- Two of these centre a small front wheel on its bolt, between the legs of a fork.
- Datum: the wheel's middle plane.
- Fork legs: inner faces 31 mm each side.
- Wheel: 50 mm wide, with a ball bearing flush in each face; bearing bore 20, width 14, inner ring 28.6 mm outside.
- Bolt: M12, tightened hard across the fork.
- Load: up to 7.75 kN on the wheel, half on each bearing, 13 mm from the nearer leg.
- The wheel must spin freely with the bolt tight, and must not rub on the fork.
- Indoors, some floor dust. 160 a year.

A tight bolt would squeeze the bearings sideways unless something solid carries the clamping. Each bush is 31 mm long, so two of them meet in the middle and fill the 62 mm fork exactly. The bolt clamps steel on steel.

A collar 5.75 mm thick keeps the wheel off the leg. Two collars and the 50 mm wheel add up to 61.5 mm, so 0.5 mm of float remains and the balls are never preloaded. The collar is 26 mm in diameter, so it touches only the bearing's inner ring.

The seat is 19.97 mm, a sliding fit in the bearing, and the bore is 12.2 mm for the bolt. Half the wheel load on a 13 mm lever gives 50,400 N mm, or 75 MPa of bending in the bush's wall and 91 MPa at its chamfered inner end. The clamping weighs more: a class 8.8 bolt pulls about 40 kN, or 241 MPa on the 166 mm² of that end. One side then bears 332 MPa, and the other keeps 150 MPa of pressure, so the two bushes stay shut against each other.

Cold-drawn free-cutting steel yields at about 375 MPa in this size, so it will do, turned from bar; softer hot-rolled bar won't. The inner end is chamfered to enter the bearing easily.

CAD program (CadQuery, mm):

```python
"""Axle bush. Two of these butt inside a front wheel's 6204 bearings, so that the axle bolt clamps them and not the balls. z = 0 is the collar's face on the fork leg; the wheel's middle plane lies at z = 31."""

import cadquery as cq

FRONT_WHEEL_WIDTH = 50
FORK_GAP = 62
WHEEL_BEARING = (20, 47, 14)
BUSH_HEAD, BUSH_BORE, BUSH_PLAY, WHEEL_FLOAT = 26, 12.2, 0.03, 0.5


def turned(profile):
    """A solid about z from (diameter, z) points."""
    return (
        cq.Workplane("XZ")
        .polyline([(d / 2, z) for d, z in profile])
        .close()
        .revolve(360, (0, 0, 0), (0, 1, 0))
    )


BUSH_COLLAR = (FORK_GAP - FRONT_WHEEL_WIDTH - WHEEL_FLOAT) / 2
BUSH_LENGTH = FORK_GAP / 2


def bush_profile():
    seat = WHEEL_BEARING[0] - BUSH_PLAY
    return [(BUSH_HEAD, 0), (BUSH_HEAD, BUSH_COLLAR), (seat, BUSH_COLLAR), (seat, BUSH_LENGTH - 0.5), (seat - 1, BUSH_LENGTH)]


bush = turned([(BUSH_BORE, 0), *bush_profile(), (BUSH_BORE, BUSH_LENGTH)])

result = bush
```
